A rocker switch snaps into the 0.6 mm card roof of a small desk robot, and an 11 N finger press would dent the roof. Design the piece that backs the roof from below. Taking the switch centre as datum, the roof's rear edge is 16 mm behind it, where a 2 mm back wall stands. That wall has a notch 40.4 mm wide, centred on the switch, whose floor lies 2 mm below the roof's underside. The switch needs an opening of 19.4 × 13.2 mm, long side parallel to the wall. The piece goes in from the rear before the wall is fitted, between two glue lips 110 mm apart. Use is indoors and dry, and one is made a year.

The back wall should take part of the press off the thin roof. I cut the plate from 2 mm card by laser, so that its thickness exactly fills the space between roof and notch floor. A tongue 40 mm wide and 2 mm long rests there. If it took the whole press, it would see 11 / (40 × 2) = 0.14 MPa. It cannot take it all: the press lands 17 mm ahead of the tongue's middle, so the glued roof must hold up the plate's front edge, 33 mm ahead of the tongue's middle, with about 11 × 17 / 33 = 5.7 N. The tongue takes the other 5.3 N.

The body is 108 mm wide, which passes the lips with 1 mm to spare on each side. It is 32 mm deep, so the switch opening sits in its middle and the rear edge meets the wall. The broad face gives the glue a large area under the roof. The front corners are cut off by 16 mm, and the tongue has 1 mm lead-ins for its notch.

The model, in FreeCAD:

```python
"""Switch plate. Doubles the roof round the switch; its tongue bears in the back wall"""

import FreeCAD as App
import Part
from FreeCAD import Vector

BOARD = 2  # card of the plate and of the back wall
LEAD_IN = 1  # chamfer on the tongue; also the clearance at each glue lip
CARTON_WIDTH = 130
STAND_DEPTH = 165
CARTON_DEPTH = STAND_DEPTH - BOARD  # up to the back wall
LIP, TONGUE = 10, 40  # glue lips and locating tongues for the back wall
SWITCH_Y, SWITCH_CUTOUT = 147, (19.4, 13.2)  # KCD1 rocker in the roof, pressed toward the desk
SWITCH_PLATE = (CARTON_WIDTH - 2 * (LIP + LEAD_IN), 2 * (CARTON_DEPTH - SWITCH_Y))  # passes between the lips

x, y = SWITCH_PLATE[0] / 2, SWITCH_PLATE[1] / 2
corner = SWITCH_PLATE[1] / 2
right = [
    (x - corner, -y),
    (x, -y + corner),
    (x, y),
    (TONGUE / 2, y),
    (TONGUE / 2, y + BOARD - LEAD_IN),
    (TONGUE / 2 - LEAD_IN, y + BOARD),
]
left = [(-px, py) for px, py in reversed(right)]
points = [Vector(px, py, 0) for px, py in right + left]
outline = Part.Face(Part.makePolygon(points + points[:1]))
plate = outline.extrude(Vector(0, 0, BOARD))

cutout = Part.makeBox(*SWITCH_CUTOUT, 3 * BOARD, Vector(-SWITCH_CUTOUT[0] / 2, -SWITCH_CUTOUT[1] / 2, -BOARD))
plate = plate.cut(cutout)

result = plate
Part.show(result)
```
